The last moving arm of a robot's wrist bends about z and carries the tool's reducer on x. Zero is where these axes cross.

- Bend bearing: 60 × 85 × 13, C3 clearance, z −75 to −62.
- Drive cap: lands at z 63, two M12 at x 146, y ±14, two 10 mm pins at x 143, y ±32, entering 16 mm. It brings 1,070 N·m about z.
- Tool reducer: spigot 134 × 10, flange 166 on x 188, twelve M8 on a 150 circle.
- Cross shaft at x 135, parallel to z: two bearings 15 × 32 × 9 between z −84 and −50, seal 26 × 4 above, keeper with two M4. It drives mitre gears, 43 across, in grease.
- Belt: 25 wide, from z to that shaft, pulleys 66 across, z −117 to −88; roller 40 across at x 67.5, y −33.5, on an M6 at x 70.5.
- The wrist's body turns inside radius 89, z −58 to 22, widening to 118 at z 54.

Up to 60 °C. 400 a year.

Bearing below, cap above and reducer in front make a C shape, sand-cast in A356-T6 over two cores: one for the belt, one for the gears.

The lower cheek is a box, open underneath, with 16 mm walls; eight M6 threads take a lid, so the belt can be changed. Its roof is milled to z −84, which leaves 22 mm for the bend bearing. The bore is 0.04 mm tight, since aluminium outgrows the ring by 85 × 9.5 × 10⁻⁶ × 40 K = 0.032 mm at 60 °C. A ring at the low end of its tolerance, 84.985 mm, would then be 0.007 mm loose, so the ring goes into the warmed housing with retaining compound.

The upright waist is 92 mm wide round a 66 mm gear room, and starts at x 98, 9 mm clear of the turning body. Above z 22 the body widens, so only 4 mm is sure at the waist's corner, z 26, from where the waist steps back. In front it widens to 176 mm for the reducer's flange.

If the pins took the whole torque as a couple, each would carry 1,070 / 0.064 = 16.7 kN, or about 105 MPa in the aluminium. Their holes are reamed together with the cap's, so the two stay a pair.

The part in CadQuery (millimetres):

```python
"""Swing housing."""

import math
import cadquery as cq

PITCH = {3: 0.5, 4: 0.7, 5: 0.8, 6: 1, 8: 1.25, 10: 1.5, 12: 1.75, 16: 2, 20: 2.5}
CORE = {3: 2.5, 4: 3.3, 5: 4.2, 6: 5, 8: 6.8, 10: 8.5, 12: 10.2, 16: 14, 20: 17.5}  # tap drills
DRAFT = 1.5
POINT = 0.3  # length of a drill's point, in diameters
LEAD = 0.4  # lead-in of a seat that fits


def polar(r, angle):
    return r * math.cos(math.radians(angle)), r * math.sin(math.radians(angle))


def circle_of(r, n):
    """A bolt circle; it straddles the axes."""
    return [polar(r, 180 / n + 360 * k / n) for k in range(n)]


def corners_of(wide, high, at=(0, 0)):
    return [(at[0] + i * wide / 2, at[1] + j * high / 2) for i, j in ((-1, -1), (1, -1), (1, 1), (-1, 1))]


def turned(places, line):
    """A turned tool, down from each place on a workplane."""
    tool = cq.Workplane("XZ").polyline(line).close().revolve(360, (0, 0, 0), (0, 1, 0)).val()
    return places.eachpoint(lambda loc: tool.moved(loc), True)


def hole(places, d, deep, tap=0, tap_deep=0):
    """Blind holes, with or without a thread."""
    thread = [(tap / 2, 0), (tap / 2, -tap_deep)] if tap else []
    return turned(places, [(0, 0), *thread, (d / 2, -tap_deep), (d / 2, -deep), (0, -deep - POINT * d)])


def tapped(places, m, deep, drilled_deep=0):
    return hole(places, CORE[m], drilled_deep or deep + math.ceil(3 * PITCH[m]), m, deep)


def bore(places, d, deep, fit=False):
    """Machined seats; one that fits has a lead-in."""
    r = d / 2
    outer = [(r + LEAD, 0), (r, -LEAD)] if fit else [(r, 0)]
    return turned(places, [(0, 0), *outer, (r, -deep), (0, -deep)])


def drafted(points, start, end):
    """An outline in x and z, counterclockwise, drawn along y from one level to another."""
    way = cq.Vector(0, 1, 0)
    foot = [cq.Vector(x, start, z) for x, z in points]
    inward = [(b - a).cross(way).normalized() for a, b in zip(foot, foot[1:] + foot[:1])]
    fall = abs(end - start) * math.tan(math.radians(DRAFT))
    head = [
        p + way * (end - start) + (m + n) * (fall / (1 + m.dot(n)))
        for p, m, n in zip(foot, inward[-1:] + inward[:-1], inward)
    ]
    wires = [cq.Wire.makePolygon(corners, close=True) for corners in (foot, head)]
    return cq.Workplane(obj=cq.Solid.makeLoft(wires, True))


MARK_D = 4
PIN_IN = 16
RING_GRIP = 0.01
SWING_GRIP = 0.04
MILLED_PLAY = 0.15
WAVE_BODY = 134
WAVE_SPIGOT = 10
WAVE_BOLT_R = 75
WAVE_BOLTS = circle_of(WAVE_BOLT_R, 12)
CROSS_SEAL = (15, 26, 4)
HAND_FLOOR = -46
JOURNAL_END = -84
CROSS_SEAT = -50
SWING_BEARING, CROSS_BEARING = (60, 85, 13), (15, 32, 9)
SPOT_FACE = (20, 2)
KEEPER_SCREWS = [(0, -23), (0, 23)]
CHEEK_TOP, CHEEK_BOTTOM, CHEEK_R, CHEEK_END, CROSS_X, A6_SEAT, SWING_PAD = -62, -122, 84, 56, 135, 188, 63
SWING_SIDE = [
    (-90, CHEEK_BOTTOM - 5), (A6_SEAT + 3, CHEEK_BOTTOM - 5), (A6_SEAT + 3, SWING_PAD + 4), (126, SWING_PAD + 4),
    (124, 38), (98, 26), (98, CHEEK_TOP), (-90, CHEEK_TOP),
]
SWING_WAIST, SWING_BARREL, SWING_ROOM = 46, (162, 176), (108, 33, 22)  # room for the last mitre pair: its rear, half width, top, before 4 is added to the rear and 6 to the top
CHEEK_SCREWS = [polar(CHEEK_R - 8, a) for a in (90, 150, 210, 270)] + [(90, 63), (90, -63), (180, 47), (180, -47)]
CAP_SCREWS = [(146, -14), (146, 14)]
CAP_PINS = [(143, -32), (143, 32)]
CAP_PIN = (10, 45)
BELT_ROOF = JOURNAL_END - 2.5
IDLER_AT = (CROSS_X / 2, -33.5)
IDLER_D = 40
IDLER_THROW = 3
CHEEK_PAD, CHEEK_PAD_FACE, CHEEK_ROUND = corners_of(34, 46, (8, CHEEK_BOTTOM + 18)), 92, 15


def cheek_plan(level, inset=0, end=A6_SEAT):
    """The lower cheek: round about z, narrowing toward the flange."""
    r, angle = CHEEK_R - inset, 81.5
    a, b = polar(r, angle), (end - inset, CHEEK_END - inset)
    return (
        cq.Workplane("XY", origin=(0, 0, level))
        .moveTo(*a)
        .lineTo(*b)
        .lineTo(b[0], -b[1])
        .lineTo(a[0], -a[1])
        .threePointArc((-r, 0), a)
        .close()
    )


# Drawn along y, parted at y = 0
cheek = (
    cheek_plan(CHEEK_TOP + 0.5, end=A6_SEAT + 6)
    .extrude(-(CHEEK_TOP - CHEEK_BOTTOM + 10))
    .faces(">Z")
    .edges("not >X")
    .fillet(CHEEK_ROUND)
)
waist = (
    cq.Workplane("XY", origin=(140, 0, CHEEK_TOP - CHEEK_ROUND))
    .rect(120, 2 * SWING_WAIST)
    .extrude(100 - CHEEK_TOP + CHEEK_ROUND)
)
barrel = (
    cq.Workplane("YZ", origin=(SWING_BARREL[0], 0, 0))
    .circle(SWING_BARREL[1] / 2)
    .extrude(A6_SEAT + 3 - SWING_BARREL[0])
)
neck = cq.Solid.makeCone(
    SWING_BARREL[1] / 2, SWING_WAIST, 8, cq.Vector(SWING_BARREL[0], 0, 0), cq.Vector(-1, 0, 0)
)
swing = (
    drafted(SWING_SIDE, 0, -(CHEEK_R + 1))
    .union(drafted(SWING_SIDE, 0, CHEEK_R + 1))
    .intersect(cheek.union(waist))
    .union(drafted(CHEEK_PAD, CHEEK_END, CHEEK_PAD_FACE))
    .union(barrel)
    .union(cq.Workplane(obj=neck))
)

# The rooms
rear, half, top = SWING_ROOM
belt_room = cheek_plan(CHEEK_BOTTOM - 6, 16).extrude(BELT_ROOF - CHEEK_BOTTOM + 6)
journal_room = cq.Workplane("XY", origin=(0, 0, BELT_ROOF)).circle(72 / 2).extrude(CHEEK_TOP - BELT_ROOF)
mitre_room = (
    cq.Workplane("XY")
    .box(A6_SEAT + 3 - rear - 4, 2 * half, top + 6 - HAND_FLOOR, centered=(False, True, False))
    .translate((rear + 4, 0, HAND_FLOOR))
    .edges("|X")
    .edges("<Z")
    .fillet(6)
    .edges("|X")
    .edges(">Z")
    .fillet(12)
)
swing = swing.cut(belt_room).cut(journal_room).cut(mitre_room)

# The cheek's bottom, the flange and the pad are milled
swing = swing.intersect(
    cq.Workplane("XY").box(300, 200, 222, centered=(False, True, False)).translate((A6_SEAT - 300, 0, CHEEK_BOTTOM))
)
swing = swing.cut(
    cq.Workplane("XY")
    .box(SWING_BARREL[0] - 110, 120, 100 - SWING_PAD, centered=(False, True, False))
    .translate((110, 0, SWING_PAD))
)

# The roof is milled over belt and pulleys
swing = swing.cut(
    cq.Workplane("XY", origin=(CROSS_X / 2, 0, BELT_ROOF)).slot2D(CROSS_X + 70, 70).extrude(JOURNAL_END - BELT_ROOF)
)

# Workplanes on the machined faces; "YX" looks down, with y before x
flange = cq.Workplane("YZ", origin=(A6_SEAT, 0, 0))
pad = cq.Workplane("XY", origin=(0, 0, SWING_PAD))
bottom = cq.Workplane("YX", origin=(0, 0, CHEEK_BOTTOM))
cross = cq.Workplane("YX", origin=(CROSS_X, 0, JOURNAL_END))
idler = (IDLER_AT[0] + IDLER_THROW, IDLER_AT[1])

swing_seats = [
    bore(cq.Workplane("XY", origin=(0, 0, CHEEK_TOP)), SWING_BEARING[1] - SWING_GRIP, SWING_BEARING[2], fit=True),
    bore(cq.Workplane("XY", origin=(0, 0, CHEEK_TOP - SWING_BEARING[2])), 78, CHEEK_TOP - SWING_BEARING[2] - JOURNAL_END),
    bore(cross, CROSS_BEARING[1] - RING_GRIP, CROSS_SEAT - JOURNAL_END, fit=True),
    bore(cq.Workplane("YX", origin=(CROSS_X, 0, CROSS_SEAT)), CROSS_SEAL[1], HAND_FLOOR - CROSS_SEAT),
    bore(flange, WAVE_BODY + MILLED_PLAY, WAVE_SPIGOT + 2, fit=True),
    bore(cq.Workplane("YX", origin=(*idler, BELT_ROOF)), IDLER_D + 4, JOURNAL_END - BELT_ROOF),
    bore(cq.Workplane("ZX", origin=(CROSS_X, SWING_WAIST, 0)), *SPOT_FACE),
]
plug_level = SWING_WAIST - SPOT_FACE[1]
swing_holes = [
    tapped(flange.pushPoints(WAVE_BOLTS), 8, 19, 22),
    tapped(pad.pushPoints(CAP_SCREWS), 12, 25, 29),
    hole(pad.pushPoints(CAP_PINS), CAP_PIN[0], PIN_IN + 1),
    tapped(bottom.pushPoints([(y, x) for x, y in CHEEK_SCREWS]), 6, 14),
    tapped(cross.pushPoints([(y, x) for x, y in KEEPER_SCREWS]), 4, 11),
    tapped(cq.Workplane("YX", origin=(*idler, JOURNAL_END)), 6, 14),
    bore(cq.Workplane("ZX", origin=(CROSS_X, plug_level, 0)), 12, plug_level - SWING_ROOM[1]),  # grease plug
    bore(cq.Workplane("ZY", origin=(-CHEEK_R, 0, CHEEK_BOTTOM + 10)), 6, 17),  # the belt's vent
    hole(cq.Workplane("XY", origin=(A6_SEAT - 8, 0, SWING_BARREL[1] / 2)), MARK_D, 2),
]
for tool in swing_seats + swing_holes:
    swing = swing.cut(tool)

result = swing
```
